Design the body of an air-cooled router motor; 2,000 a year. Positions are in mm from its front face; the rear face is at 200.

- Slide: flat, 60 from the shaft axis; six M8 bolts at 25/85/145, columns 122 apart.
- Nose: spigot 90.98 x 16; six M5 on a 102 circle from 30°.
- Steel stator: 90.1 across, 44 to 144, inserted from the front; M5 set screw at 94, slide side.
- Rear seat: spigot 87.98 x 12; M5 at 30/150/210/330°, same circle.
- Terminal box opposite the slide, centre 8.5 left at 146.5: M4 at (±30, ±30), (±7, -2), (-5, -21.5); rear leads through a 12 grommet at (8.5, 20.5).

Fan air enters at the rear corners, leaves in front and never enters the motor. It must remove an estimated 910 W.

Cutting force: 500 N sideways, 300 N axially, 100 ahead of the front face. Fine wood dust, 40 °C.

The body must hold nose, stator and rear seat on one axis, pass the cutting force to the slide and keep cooling air out of the motor.

- **Section:** extruded 6063 gives two flanges and eight corner ducts at once. A casting would need long cores for such narrow ducts. The box is 103 x 120 mm, with 4.5 mm of metal between stator seat and ducts. Short fins add surface in the two widest ducts.
- **Flanges:** 136 mm wide and 10 mm thick. A 13 mm M8 head clears the body's side by 61 - 51.5 - 6.5 = 3 mm.
- **Bore:** 91 mm in front lets the stator pass, 90 mm grips it 0.1 mm tight, and the step to 88 mm stops it. All seats are bored in one chucking.
- **Set screw:** the seat outgrows the steel by 90 x 11.5e-6 = 0.001 mm per kelvin, so the screw backs up the fit.
- **Screws and leads:** solid webs stand under the screws. A 14 mm channel from the rear takes the leads to their hole.

CAD program (CadQuery, mm):

```python
"""Body."""

import math
import cadquery as cq

BODY_W, BODY_D, BODY_L, BODY_CORNER = 103, 120, 200, 2
FOOT_W, FOOT_T = 136, 10
FOOT_HOLE, FOOT_SPAN, FOOT_FIRST, FOOT_PITCH = 9, 122, 25, 60  # for six M8 bolts
DUCT_W, DUCT_D, BARREL_D, DUCT_RIB, DUCT_CORNER = 95, 108, 99, 3, 0.9  # eight air ducts
FIN_T, FIN_TIP, FIN_ANGLES = 2, 55, (58, 67, 113, 122)  # cooling fins in the two widest ducts
WEB_X, WEB_Y = 24, 62  # solid webs for the screws of nose and rear seat
BOX_WEB, BOX_CORNER_WEB = 50, (17, 12.5)  # and for those of the terminal box
CHANNEL_W, CHANNEL_FLOOR, CHANNEL_L, CHANNEL_CORNER = 14, 52, 43, 5  # for the leads, in the bore from the fan end
FRONT_REGISTER, STATOR_SEAT, REAR_REGISTER = 91, 90, 88
END_CIRCLE, NOSE_ANGLES, SEAT_ANGLES = 102, range(30, 360, 60), (30, 150, 210, 330)  # M5 screws
CORE_DRILL = {4: 3.3, 5: 4.2}
TAPPED = {4: (9.5, 11), 5: (14, 16.5)}  # depth of thread and of drill
STACK_L = 100
KEY_SCREW = 5
BOX_X = -8.5
BOX_UP = 146.5
BOX_SCREWS = 60
LEAD_AT = (-BOX_X, 20.5)
LEAD_HOLE = 12
EARTH_AT = (-5, -21.5)
BOARD_Y = -2
STUD_PITCH = 14
Z_BODY = 100
Z_STACK = Z_BODY + 44


def on_circle(d, angles):
    return [(d / 2 * math.cos(math.radians(a)), d / 2 * math.sin(math.radians(a))) for a in angles]


def corners(x, y):
    return [(x, y), (-x, y), (-x, -y), (x, -y)]


FOOT_HOLES = [(side * FOOT_SPAN / 2, FOOT_FIRST + k * FOOT_PITCH) for side in (-1, 1) for k in range(3)]
LID_SCREWS = corners(BOX_SCREWS / 2, BOX_SCREWS / 2)
BOARD_SCREWS = [(side * STUD_PITCH / 2, BOARD_Y) for side in (-1, 1)]
FACE_TAPS = [(BOX_X + x, BOX_UP + y) for x, y in (*LID_SCREWS, *BOARD_SCREWS, EARTH_AT)]


def tapped(size):
    """A blind tapped hole from z = 0 down: thread, the rest of the drilled hole and its point."""
    thread, drill = TAPPED[size]
    core = CORE_DRILL[size]
    return (
        cq.Workplane("XZ")
        .polyline([
            (0, -drill - 0.18 * core), (core / 2, -drill), (core / 2, -thread),
            (size / 2, -thread), (size / 2, 0), (0, 0),
        ])
        .close()
        .revolve(360, (0, 0), (0, 1))
        .val()
    )


def tapped_holes(plane, points, size):
    """Tapped holes at points of a workplane whose normal points out of the material."""
    hole = tapped(size)
    return plane.pushPoints(points).eachpoint(lambda loc: hole.moved(loc), True)


def air_ducts():
    ducts = (
        cq.Sketch()
        .rect(DUCT_W, DUCT_D)
        .circle(BARREL_D / 2, mode="s")
        .rect(WEB_X, BODY_D, mode="s")
        .rect(BODY_W, WEB_Y, mode="s")
    )
    for side in (-1, 1):
        ducts.rect(2 * BODY_W, DUCT_RIB, angle=side * math.degrees(math.atan2(DUCT_D, DUCT_W)), mode="s")
    for angle in FIN_ANGLES:
        ducts.push(on_circle(FIN_TIP, [angle])).rect(FIN_TIP, FIN_T, angle=angle, mode="s").reset()
    ducts.push([(0, -BODY_D / 2)]).rect(BOX_WEB, BODY_D, mode="s").reset()
    web_w, web_d = BOX_CORNER_WEB
    ducts.push([((web_w - BODY_W) / 2, (web_d - BODY_D) / 2)]).rect(web_w, web_d, mode="s").reset()
    ducts.clean().reset().vertices().fillet(DUCT_CORNER).reset()
    return cq.Workplane("XY").placeSketch(ducts).extrude(BODY_L)


def extrusion():
    """The body with its foot, still solid."""
    x, y, foot_x, foot_y = BODY_W / 2, BODY_D / 2, FOOT_W / 2, BODY_D / 2 - FOOT_T
    r, foot_r = BODY_CORNER, BODY_CORNER / 2
    return (
        cq.Workplane("XY")
        .moveTo(-x + r, -y)
        .lineTo(x - r, -y)
        .tangentArcPoint((r, r))
        .lineTo(x, foot_y - foot_r)
        .tangentArcPoint((foot_r, foot_r))
        .lineTo(foot_x - foot_r, foot_y)
        .tangentArcPoint((foot_r, foot_r))
        .lineTo(foot_x, y)
        .lineTo(-foot_x, y)
        .lineTo(-foot_x, foot_y + foot_r)
        .tangentArcPoint((foot_r, -foot_r))
        .lineTo(-x - foot_r, foot_y)
        .tangentArcPoint((foot_r, -foot_r))
        .lineTo(-x, -y + r)
        .tangentArcPoint((r, -r))
        .close()
        .extrude(BODY_L)
    )


STACK_UP = Z_STACK - Z_BODY
KEY_UP = STACK_UP + STACK_L / 2

# the stator stops at the last step
bore = (
    cq.Workplane("XZ")
    .polyline([
        (0, 0),
        (FRONT_REGISTER / 2 + 0.5, 0),
        (FRONT_REGISTER / 2, 0.5),
        (FRONT_REGISTER / 2, STACK_UP - 3),
        (STATOR_SEAT / 2, STACK_UP - 1),
        (STATOR_SEAT / 2, STACK_UP + STACK_L),
        (REAR_REGISTER / 2, STACK_UP + STACK_L),
        (REAR_REGISTER / 2, BODY_L - 0.5),
        (REAR_REGISTER / 2 + 0.5, BODY_L),
        (0, BODY_L),
    ])
    .close()
    .revolve(360, (0, 0), (0, 1))
)

foot_holes = (
    cq.Workplane("XZ", origin=(0, BODY_D / 2, 0))
    .pushPoints(FOOT_HOLES)
    .circle(FOOT_HOLE / 2)
    .extrude(FOOT_T)
)

# the leads come out here
lead_hole = (
    cq.Workplane("XZ", origin=(0, -BODY_D / 2, 0))
    .pushPoints([(BOX_X + LEAD_AT[0], BOX_UP + LEAD_AT[1])])
    .circle(LEAD_HOLE / 2)
    .extrude(-BODY_D / 2)
)
channel = (
    cq.Workplane("XY")
    .box(CHANNEL_W, CHANNEL_FLOOR, CHANNEL_L, centered=(True, True, False))
    .edges("|Z")
    .fillet(CHANNEL_CORNER)
    .translate((0, -CHANNEL_FLOOR / 2, BODY_L - CHANNEL_L))
)

# tapped for the stator's set screw
key_hole = (
    cq.Workplane("XZ", origin=(0, BODY_D / 2, KEY_UP))
    .circle(KEY_SCREW / 2)
    .extrude(BODY_D / 2)
)

front = cq.Workplane("XZ", origin=(0, -BODY_D / 2, 0))
nose_end = cq.Workplane(cq.Plane(origin=(0, 0, 0), xDir=(1, 0, 0), normal=(0, 0, -1)))
seat_end = cq.Workplane("XY", origin=(0, 0, BODY_L))

body = (
    extrusion()
    .cut(air_ducts())
    .cut(bore)
    .cut(foot_holes)
    .cut(lead_hole)
    .cut(channel)
    .cut(key_hole)
    .cut(tapped_holes(front, FACE_TAPS, 4))
    .cut(tapped_holes(nose_end, on_circle(END_CIRCLE, NOSE_ANGLES), 5))
    .cut(tapped_holes(seat_end, on_circle(END_CIRCLE, SEAT_ANGLES), 5))
)

result = body
```
